Springs push this ring-shaped piston onto a stack of brake plates; oil lifts it off. Datum: top of the new, closed stack, z up.

- The top plate is 142 to 166 mm across; the linings below it lie between 148 and 165 mm.
- The housing's bore is 167 mm up to z = 4, then 174 mm up to 20.5, then 196 mm up to the valve body at 54.5.
- Twenty springs, 18 mm across on an 83 mm radius, stand between valve body and piston, 26 mm long, with 278 N each.
- A cylinder block, 136 mm across, turns inside.
- Two 12 mm drains and a 6 mm vent open in the valve body's face, about 71 mm from the axis; the lifted piston must not shut them.

Oil at up to 34 MPa enters at the step at 20.5. Lift is 2.5 mm, ending on the valve body with 217 kN. Allow 3 mm of sinking as the linings wear. The pressure must bleed off slowly through a bought 0.6 mm orifice, 4 × 6 mm. Annual quantity 1,500.

It is a thick ring that only slides and presses, so ductile iron serves: sand-cast, then turned from both ends.

The ring is 52 mm high, which leaves the 2.5 mm of lift. Its 164 mm foot runs up to z = 7 and its step lies at 23.5, so it can sink 3 mm before anything touches. The oil works on the ring between 174 and 196 mm, 6,390 mm², and frees the plates from 0.87 MPa, before seal drag.

Each diameter has a groove 5.5 mm wide and 2.4 mm deep for a 3 mm O-ring and a back-up ring, which 34 MPa calls for. Spring pockets of 19 mm leave 3.1 mm to the upper groove. Between them, enough of the top face remains to meet the valve body at about 30 MPa.

The bore is 140 mm, 2 mm clear of the block. The orifice sits in a reamed 4 mm seat just at the step, where the oil presses it home.

The model, in FreeCAD:

```python
"""Brake piston. The brief's datum, the top of the new, closed stack, lies at z = 321.5 here; z is up."""

import math

import FreeCAD as App
import Part
from FreeCAD import Vector

GROOVE_W, GROOVE_DEEP, BACKUP_W = 4, 2.4, 1.5  # for O-rings of 3 mm cord and their back-up rings
JOINT_Z = 376
BRAKE_Z = 299
DISCS = 6
DISC_T = 1.5
CORE_T = 1
LINING_T = 0.5
DISC_R = 83
DISC_PITCH = DISC_T + CORE_T + 2 * LINING_T
BRAKE_SMALL_R, BRAKE_LARGE_R, BRAKE_IN_R, BRAKE_STEP_Z, BRAKE_LIFT, BRAKE_WEAR = 87, 98, 70, 342, 2.5, 3
BRAKE_FOOT, BRAKE_GROOVES = BRAKE_Z + DISCS * DISC_PITCH + DISC_T, (330.5, 356)
LOBE_TOP = BRAKE_FOOT + BRAKE_LIFT + DISC_T  # where the housing's 167 mm bore ends
BRAKE_SPRINGS, BRAKE_SPRING_R, BRAKE_SPRING_Z = 20, 83, 350
SPRINGS = {"brake": (2.5, 18, 5, 39, JOINT_Z - BRAKE_SPRING_Z)}

SMALL_D, LARGE_D = 2 * BRAKE_SMALL_R - 0.1, 2 * BRAKE_LARGE_R - 0.1
BRAKE_TOP = JOINT_Z - BRAKE_LIFT
CHAMFER = 0.5
BRAKE_PISTON = [
    (DISC_R - 1 - CHAMFER, BRAKE_FOOT),
    (DISC_R - 1, BRAKE_FOOT + CHAMFER),
    (DISC_R - 1, LOBE_TOP + BRAKE_WEAR),
    (SMALL_D / 2, LOBE_TOP + BRAKE_WEAR),
    (SMALL_D / 2, BRAKE_STEP_Z + BRAKE_WEAR),
    (LARGE_D / 2, BRAKE_STEP_Z + BRAKE_WEAR),
    (LARGE_D / 2, BRAKE_TOP - CHAMFER),
    (LARGE_D / 2 - CHAMFER, BRAKE_TOP),
]
BRAKE_BORE = [(BRAKE_IN_R, BRAKE_FOOT), (BRAKE_IN_R, BRAKE_TOP - 3), (BRAKE_IN_R + 3, BRAKE_TOP)]  # the chamfer keeps drains and vent open
BLEED_AT = Vector(0, BRAKE_SMALL_R, BRAKE_STEP_Z)
BLEED_SEAT = (4, 7)
BLEED_WAY = (2.5, BRAKE_SMALL_R - BRAKE_IN_R + 1)

points = [Vector(r, 0, z) for r, z in BRAKE_PISTON + BRAKE_BORE[::-1]]
profile = Part.Face(Part.makePolygon(points + points[:1]))
part = profile.revolve(Vector(0, 0, 0), Vector(0, 0, 1), 360)

for r, z in zip((BRAKE_SMALL_R, BRAKE_LARGE_R), BRAKE_GROOVES):
    at = Vector(0, 0, z)
    groove = Part.makeCylinder(r, GROOVE_W + BACKUP_W, at).cut(
        Part.makeCylinder(r - GROOVE_DEEP, GROOVE_W + BACKUP_W, at)
    )
    part = part.cut(groove)

spring_holes = []
for i in range(BRAKE_SPRINGS):
    angle = math.radians((i + 0.5) * 360 / BRAKE_SPRINGS)
    at = Vector(BRAKE_SPRING_R * math.cos(angle), BRAKE_SPRING_R * math.sin(angle), BRAKE_SPRING_Z)
    spring_holes.append(Part.makeCylinder((SPRINGS["brake"][1] + 1) / 2, JOINT_Z - BRAKE_SPRING_Z, at))
part = part.cut(spring_holes)

for d, depth in (BLEED_SEAT, BLEED_WAY):
    part = part.cut(Part.makeCylinder(d / 2, depth, BLEED_AT, Vector(0, -1, 0)))

result = part
Part.show(result)
```
